In a robot's wrist, a small servo motor drives a strain-wave reducer below it, and one part must hold both in line inside the wrist casting. Heights count down from the motor's flange face. The motor has a 50 mm pilot and four M4 screws on a 70 mm circle. The casting has a 77 mm through bore and a lower face at 60 mm, with eight M4 threads on 85 mm. The reducer's 94 mm flange lies at 66 mm, held by those same eight screws; its 70 mm body reaches up to 36 mm. Output torque peaks at 73 N m. Grease round the reducer must not leak out under the motor's flange or onto the blanks below. 400 a year.

Motor and reducer share no bearing, so their alignment rests on this part alone. It is turned from aluminium tube, and both inner bores, 50 mm for the motor and 70 mm for the reducer, are cut in one chucking.

Outside, a 76.96 mm body slides into the casting, and a 94 mm flange, 6 mm thick, is clamped between casting and reducer. The eight screws pass through it. At 73 N m each has to hold 73 / 0.0425 m / 8 = 215 N, which friction carries.

The 70 mm bore is 31 mm deep, 1 mm more than the reducer's body needs. Above it the narrower bore leaves solid metal for the motor's four M4 threads. Two O-rings shut the grease in: one in a recess round the reducer's body at the bottom, one in a face groove under the motor. Both recesses are 1.55 mm deep for 2 mm cord.

The model, in FreeCAD:

```python
"""Motor sleeve."""

import FreeCAD as App
import Part
from FreeCAD import Vector
from math import cos, radians, sin, tan


def polar(r, angle):
    return r * cos(radians(angle)), r * sin(radians(angle))


def ring(r, count, first=0):
    return [polar(r, first + 360 * k / count) for k in range(count)]


PITCH = {3: 0.5, 4: 0.7, 5: 0.8, 6: 1, 8: 1.25, 10: 1.5, 12: 1.75, 16: 2}
CLEAR = {3: 3.4, 4: 4.5, 5: 5.5, 6: 6.6, 8: 9, 10: 11, 12: 13.5}
CORD, GLAND = 2, (1.55, 2.7)  # O-rings, and their grooves: depth, width
SLIP = 0.04  # play of a pilot, off the shaft
WRIST_MOTOR_PILOT = 50
WRIST_MOTOR_PCD = 70
NECK_FOOT = -60
BARREL_BORE = 77
NECK_PCD = 85
NECK_RING = 94
WAVE_BODY = 70
WAVE_SEAT = -66
WRIST_MOTOR_RING = 53
# steps of (diameter, z where the step ends), outside and inside
OUTSIDE = [(NECK_RING, NECK_FOOT), (BARREL_BORE - SLIP, 0)]
INSIDE = [(WAVE_BODY + 2 * GLAND[1], WAVE_SEAT + GLAND[0]), (WAVE_BODY, -35), (WRIST_MOTOR_PILOT, 0)]
SLEEVE_GROOVE = [WRIST_MOTOR_RING + CORD + s * GLAND[1] for s in (-1, 1)]


def turned(points):
    """A round piece from its half section: (radius, z) all the way round."""
    corners = [Vector(r, 0, z) for r, z in points]
    face = Part.Face(Part.makePolygon(corners + corners[:1]))
    return face.revolve(Vector(0, 0, 0), Vector(0, 0, 1), 360)


def tap_cutter(d, depth, point=140):
    """A tapped hole down from z = 0, with the drilled hole under it."""
    pitch = PITCH[d]
    r = round(d - pitch + 0.01, 1) / 2
    drilled = depth + 2 * pitch
    tip = drilled + r / tan(radians(point / 2))
    return turned([(0, 0), (d / 2, 0), (d / 2, -depth), (r, -depth), (r, -drilled), (0, -tip)])


def chain(start, steps, lead, side):
    """(radius, z) up the outside (side 1) or inside (side -1), with a lead-in on every edge."""
    points = []
    for k, (d, end) in enumerate(steps):
        for z, other, way in ((start, k - 1, 1), (end, k + 1, -1)):
            rise = side * (d - steps[other][0]) / 2 if 0 <= other < len(steps) else 2 * lead
            if rise > lead:
                points += [(d / 2 - side * lead, z), (d / 2, z + way * lead)][::way]
            else:
                points.append((d / 2, z))
        start = end
    return points


def annulus(inner, outer, low, high):
    return turned([(inner / 2, low), (outer / 2, low), (outer / 2, high), (inner / 2, high)])


sleeve = turned(chain(WAVE_SEAT, OUTSIDE, 0.5, 1) + chain(WAVE_SEAT, INSIDE, 0.5, -1)[::-1])
sleeve = sleeve.cut(annulus(*SLEEVE_GROOVE, -GLAND[0], 0))

screws = [
    Part.makeCylinder(CLEAR[4] / 2, NECK_FOOT - WAVE_SEAT, Vector(x, y, WAVE_SEAT))
    for x, y in ring(NECK_PCD / 2, 8, 22.5)
]
tap = tap_cutter(4, 11)
taps = [tap.translated(Vector(x, y, 0)) for x, y in ring(WRIST_MOTOR_PCD / 2, 4, 45)]

result = sleeve.cut(screws + taps).removeSplitter()
Part.show(result)
```
